- Hangs a spray nozzle below each motor of a crop-spraying drone and leads its hose down to it.
- Datum: the nozzle's shoulder, 18 mm across; heights are upward along the rod.
- Nozzle: spigot 13.9 mm across and 20 mm long, with an M4 side thread at 5 mm. Its top takes a 6 mm hose.
- Motor mount: an M3 cross bolt at 120.5 mm, in a 13 mm bore that is closed at 124 mm. A rubber bush, 16 mm outside, grips the rod from 110 to 118 mm. The arm tube's underside is at 126 mm.
- The bolt lies across the arm. Arms stand at 45° to the line of flight, two each way; all nozzles must face along the same line.
- The hose comes from the open end of the arm, outboard, and must enter the rod above the nozzle.
- Loads: a 38 g nozzle, vibration, knocks from crops.
- Spray on all sides.
- Yearly need: 1,200.

The rod is a light hanger and a hose conduit in one, turned from 6061-T6. It is 123.5 mm long and 12 mm across with a 1 mm wall. Its 10 mm bore lets the 6 mm hose slide.

Toward the foot it widens smoothly to 18 mm, flush with the nozzle's shoulder, around a 14 mm socket whose wall is 2 mm thick at the foot. The socket is 21 mm deep, so the spigot seats on its shoulder and not on its end. One M4 screw holds the nozzle, through a hole at 5 mm with a flat seat for its head.

The hose enters by a slot 24 mm high and 6.5 mm wide on the outboard side, centred at 68 mm. It is cut through that wall only, which keeps the opposite wall whole. Its edges are rounded to 0.3 mm, inside and out, before the rod is anodised: with 0.25 mm to each side of the hose, sharp ones could chafe it through as the rod shakes.

Two 3.1 mm cross holes at 120.5 mm stand at right angles, each 45° from the slot. A bolt uses one of them, so the same rod fits all four arms with its nozzle facing the right way.

The rod's top stops 0.5 mm short of the closed end of the mount's bore. With no gap, a rod slightly too long would keep the bolt out, and a knock would pry its rim against the mount. The cross holes still have 1.45 mm of metal above them.

The model, in FreeCAD:

```python
"""Drop rod. It stands on its wide end; slot and screw face outboard, toward -x."""

from math import cos, radians, sin, tan

import FreeCAD as App
import Part
from FreeCAD import Vector

ARM_ANGLES = (225, 315, 45, 135)
CLEAR = {3: 3.4, 4: 4.5, 5: 5.5}
CLOSE = {3: 3.1, 4: 4.1}  # where the screw or pin locates
LEAD_IN = 0.5
TUBE_EDGE = 0.3
ROD_D, ROD_WALL, ROD_L, ROD_TOP, ROD_BOLT_Z = 12, 1, 123.5, -17.5, 5  # the top stops 0.5 short of the end of the mount's bore
ROD_PIN_Z = -20.5
FLARE_D, FLARE_ZS, FLARE_BLEND = 18, (18, 48), 120  # the rod widens into the nozzle; heights from its lower end
ROD_SLOT, ROD_SLOT_Z, ROD_SPOT, ROD_SEAT_X = (24, 6.5), 68, 7.5, -8  # the hose goes in by the slot, and runs down inside
ROD_SLOT_ROUND = 0.3  # on the slot's edges, inside and out, so that they don't chafe the hose
SPIGOT_D = 14
SPIGOT_L = 20


def polar(radius, angle, z=0):
    return Vector(radius * cos(radians(angle)), radius * sin(radians(angle)), z)


def outline(points):
    """A closed face in the XZ plane through the points; a third number rounds that corner."""
    places = [Vector(p[0], 0, p[1]) for p in points]
    corners = []
    for i, (x, z, *radius) in enumerate(points):
        corner = places[i]
        if radius:
            before = (places[i - 1] - corner).normalize()
            after = (places[(i + 1) % len(places)] - corner).normalize()
            half = before.getAngle(after) / 2
            reach = radius[0] / tan(half)
            middle = corner + (before + after).normalize() * (radius[0] / sin(half) - radius[0])
            corners.append([corner + before * reach, middle, corner + after * reach])
        else:
            corners.append([corner])
    edges = []
    for i, corner in enumerate(corners):
        edges.append(Part.LineSegment(corners[i - 1][-1], corner[0]).toShape())
        if len(corner) == 3:
            edges.append(Part.Arc(*corner).toShape())
    return Part.Face(Part.Wire(edges))


def drill(piece, start, direction, diameter, depth):
    """The piece with a flat-bottomed hole in it."""
    return piece.cut(Part.makeCylinder(diameter / 2, depth, start, direction))


ROD_PIN_H = ROD_L - ROD_TOP + ROD_PIN_Z
ROD_PIN_WAYS = [polar(1, angle) for angle in ARM_ANGLES[2:]]  # one hole for the arms of each diagonal
ROD_OUTSIDE = [(ROD_D / 2, ROD_L), (ROD_D / 2, FLARE_ZS[1], FLARE_BLEND), (FLARE_D / 2, FLARE_ZS[0], FLARE_BLEND), (FLARE_D / 2, 0)]
ROD_BORE = [(SPIGOT_D / 2 + LEAD_IN, 0), (SPIGOT_D / 2, LEAD_IN), (SPIGOT_D / 2, SPIGOT_L + 1), (ROD_D / 2 - ROD_WALL, SPIGOT_L + 9)]
ROD_CENTRE = [(ROD_D / 2 - ROD_WALL + TUBE_EDGE, ROD_L), (ROD_D / 2 - ROD_WALL, ROD_L - TUBE_EDGE / tan(radians(30)))]

profile = outline([*ROD_OUTSIDE, *ROD_BORE, *ROD_CENTRE[::-1]])
rod = Part.makeSolid(profile.revolve(Vector(0, 0, 0), Vector(0, 0, 1), 360))

half_width = ROD_SLOT[1] / 2
low = ROD_SLOT_Z - ROD_SLOT[0] / 2
high = ROD_SLOT_Z + ROD_SLOT[0] / 2
a = Vector(0, half_width, low + half_width)
b = Vector(0, half_width, high - half_width)
c = Vector(0, -half_width, high - half_width)
d = Vector(0, -half_width, low + half_width)
slot = Part.Wire([
    Part.LineSegment(a, b).toShape(),
    Part.Arc(b, Vector(0, 0, high), c).toShape(),
    Part.LineSegment(c, d).toShape(),
    Part.Arc(d, Vector(0, 0, low), a).toShape(),
])
rod = rod.cut(Part.Face(slot).extrude(Vector(-ROD_D, 0, 0)))

# the rims' edges end at the same x; the edges through the wall don't
rims = [
    e for e in rod.Edges
    if e.CenterOfMass.x < -1
    and abs(e.CenterOfMass.z - ROD_SLOT_Z) < ROD_SLOT[0] / 2 + 1
    and abs(e.Vertexes[0].X - e.Vertexes[-1].X) < 0.01
]
rod = rod.makeFillet(ROD_SLOT_ROUND, rims)

rod = drill(rod, Vector(0, 0, ROD_BOLT_Z), Vector(-1, 0, 0), CLEAR[4], FLARE_D)
rod = drill(rod, Vector(ROD_SEAT_X, 0, ROD_BOLT_Z), Vector(-1, 0, 0), ROD_SPOT, FLARE_D)
for way in ROD_PIN_WAYS:
    rod = drill(rod, Vector(0, 0, ROD_PIN_H) - way * ROD_D, way, CLOSE[3], 2 * ROD_D)

result = rod
Part.show(result)
```
